400 a year are needed of the innermost shaft in a robot's wrist, which drives the tool axis through a 153:1 reducer. It lies in a 17 mm bore. A mitre gear with a 15 mm bore sits at its front, 0 to 24 mm. Needle bearings without inner rings, for a 15 mm shaft, lie at 26 to 38 and 78 to 90 mm. A spur wheel, also of 15 mm bore, takes 368 to 396, and a 6202 ball bearing 396 to 407. Circlips hold the mitre from behind and the wheel from in front, and each gear has a key 5 mm wide, 22 long and 3 deep. The wheel can only be fitted from the front, along the whole shaft. It runs at up to 5,600 rpm with 20 Nm at peak.

The needles roll on the shaft itself, so its surface must be as hard as a bearing ring. That decides 16MnCr5, case-hardened, from bright bar.

Because the wheel has to travel the full length, I keep one nominal diameter and no shoulders. Only the fits change: 15.012 mm under the gears and the ball bearing, and 14.995 between, where the needles run and the wheel slides. Two circlip grooves do the work of shoulders. The bar is ground near to size before hardening, so that the final grinding leaves enough of the hard case.

A shaft of 15 mm and 370 mm between its keys twists by 1.1° at 20 Nm. The reducer cuts that to 0.007° at the tool. The longest free span, about 318 mm, whirls near 18,000 rpm, over three times the running speed.

The part in CadQuery (millimetres):

```python
"""Centre shaft, along z. Its front end, from which the brief counts, lies at z = 14, and its rear end at z = 421."""

import cadquery as cq

SPIGOT = 5  # how deep the pilots go
SNUG = 0.012
KEYS = {15: (5, 5, 3, 22)}
CIRCLIPS = {15: (1, 14.3, 2.2)}  # DIN 471 by shaft: thickness, groove, width
BEARINGS = {"6202": (15, 35, 11)}
PLATE_FRONT = 415
WHEEL_AT = {"A6": 382}
CROSS_BEARINGS = (38, 76)
SMALL_MITRE = (18, 15, 14, CROSS_BEARINGS[0], 24, 2.5, 45.5)
plate_face = PLATE_FRONT - 2 * SPIGOT
centre_bearing = plate_face + 5  # between a circlip and a shim
centre_end = centre_bearing + BEARINGS["6202"][2]
RACEWAY = 0.005  # under size, h5: between the centre shaft's two seats the needles run on it, and its wheel slides along it

d, start, seat_end = SMALL_MITRE[1:4]
wheel_start = WHEEL_AT["A6"]
edge = 0.5
seat = (d + SNUG) / 2
raceway = (d - RACEWAY) / 2
groove = CIRCLIPS[d][1] / 2
groove_width = CIRCLIPS[d][0] + 0.1

small_mitre_key = (start + seat_end) / 2
wheel_key = (wheel_start + centre_bearing) / 2

# Half the section, with the circlip grooves at the inner ends of the two seats
shaft = (
    cq.Workplane("XZ")
    .polyline([
        (0, start),
        (seat - edge, start),
        (seat, start + edge),
        (seat, seat_end),
        (groove, seat_end),
        (groove, seat_end + groove_width),
        (raceway, seat_end + groove_width),
        (raceway, wheel_start - groove_width),
        (groove, wheel_start - groove_width),
        (groove, wheel_start),
        (seat, wheel_start),
        (seat, centre_end - edge),
        (seat - edge, centre_end),
        (0, centre_end),
    ])
    .close()
    .revolve(360, (0, 0), (0, 1))
)

# Slots for the parallel keys, on the +x side
width, height, depth, length = KEYS[d]
slots = (
    cq.Workplane(cq.Plane(origin=(d / 2 - depth, 0, 0), xDir=(0, 0, 1), normal=(1, 0, 0)))
    .pushPoints([(small_mitre_key, 0), (wheel_key, 0)])
    .slot2D(length, width)
    .extrude(height)
)

result = shaft.cut(slots)
```
